The lid half of a toggle latch has to catch a 3.5 mm wire crossbar, straight for about 21 mm, and hold it against a pull of up to 630 N toward the box. Take the crossbar's centre in the closed latch as datum; it is 3.7 mm above the lid. When the latch opens, the bar slides 18 mm away from the box along this part, and must then lift out freely and touch no screw head. Two M4 button head screws, 7.6 mm across, fix the part to the lid. It must shift at least 0.5 mm each way on them, because that sets the clamping force. There is room for 45 mm of width and 45 mm beyond the datum. It is seen, handled and rained on. Make it for 200,000 latches a year, one each.

The hook decides the sheet. It is 21.2 mm wide, and the wire pulls 2.9 mm above the middle of a 1.6 mm plate: 630 × 2.9 / 9.05 + 630 / 34 = 220 MPa, just under the 230 MPa at which annealed stainless 304 yields. In 1.2 mm it would reach about 360 MPa.

A progressive die cuts the plate, the hook is wrapped round a mandrel, and the part is tumbled and polished. The hook's inside radius of 2.1 mm leaves 0.7 mm over the wire, and a 2.5 mm lip covers the bar.

Behind the neck the plate fans out to 40 mm, with rounded tips and an arched edge. Its two 5.5 mm holes, 18.5 mm apart, give 0.75 mm of shift each way. They lie 24 mm from the hook's centre, so the open bar stops about 0.7 mm in plan from the screw heads.

CAD program (FreeCAD, mm):

```python
"""Keeper. The origin is on the lid under the hook's centre: 3.7 mm below the datum and 0.35 mm farther from the box, which lies toward -y."""

from math import radians, tan
import FreeCAD as App
import Part
from FreeCAD import Vector

CORNER_R = 0.8  # inside corners of punched outlines
KEEPER_SHEET = 1.6  # so that the hook bears the 630 N pull
KEEPER_W, NECK_W = 41.2, 21.2
HOOK_R, HOOK_LIP = 2.1, 2.5  # inside radius, and the lip that covers the crossbar
NECK_L, WING_L, TIP_R = 11, 23.5, 1.2
CROWN_R, CROWN = 32, 36  # the arched edge, and its slope at the tips
KEEPER_HOLE_Y, KEEPER_PITCH, KEEPER_HOLE_D = 24, 18.5, 5.5  # plain, for ISO 7380 M4 button heads: the keeper shifts 0.75 each way to set the clamp
HOOK_Z = KEEPER_SHEET + HOOK_R
KEEPER_WING = [(NECK_W / 2, NECK_L), (KEEPER_W / 2, WING_L)]
KEEPER_CROWN = (0, WING_L + KEEPER_W / 2 * tan(radians(CROWN)))


def mirrored(corners):
    return [(-x, y) for x, y in reversed(corners)]


def fillet_corners(sheet, radius, corners):
    middles = [Vector(x, y, KEEPER_SHEET / 2) for x, y in corners]
    edges = [e for e in sheet.Edges if any(e.CenterOfMass.isEqual(m, 1e-4) for m in middles)]
    return sheet.makeFillet(radius, edges)


side = [(NECK_W / 2, 0), *KEEPER_WING]
outline = [Vector(x, y, 0) for x, y in [*side, KEEPER_CROWN, *mirrored(side)]]
keeper = Part.Face(Part.makePolygon(outline + outline[:1])).extrude(Vector(0, 0, KEEPER_SHEET))

neck, tip = KEEPER_WING
keeper = fillet_corners(keeper, CORNER_R, [neck, *mirrored([neck])])
keeper = fillet_corners(keeper, TIP_R, [tip, *mirrored([tip])])
keeper = fillet_corners(keeper, CROWN_R, [KEEPER_CROWN])

for x in (-KEEPER_PITCH / 2, KEEPER_PITCH / 2):
    keeper = keeper.cut(Part.makeCylinder(KEEPER_HOLE_D / 2, KEEPER_SHEET + 2, Vector(x, KEEPER_HOLE_Y, -1)))


def hook_point(y, z):
    return Vector(-NECK_W / 2, y, z)


hook_top = HOOK_Z + HOOK_R + KEEPER_SHEET
outer_start = hook_point(0, 0)
outer_end = hook_point(0, hook_top)
lip_top = hook_point(HOOK_LIP, hook_top)
lip_bottom = hook_point(HOOK_LIP, HOOK_Z + HOOK_R)
inner_start = hook_point(0, HOOK_Z + HOOK_R)
inner_end = hook_point(0, KEEPER_SHEET)
hook_wire = Part.Wire([
    Part.Arc(outer_start, hook_point(-HOOK_R - KEEPER_SHEET, HOOK_Z), outer_end).toShape(),
    Part.LineSegment(outer_end, lip_top).toShape(),
    Part.LineSegment(lip_top, lip_bottom).toShape(),
    Part.LineSegment(lip_bottom, inner_start).toShape(),
    Part.Arc(inner_start, hook_point(-HOOK_R, HOOK_Z), inner_end).toShape(),
    Part.LineSegment(inner_end, outer_start).toShape(),
])
hook = Part.Face(hook_wire).extrude(Vector(NECK_W, 0, 0))

result = keeper.fuse(hook).removeSplitter()
Part.show(result)
```
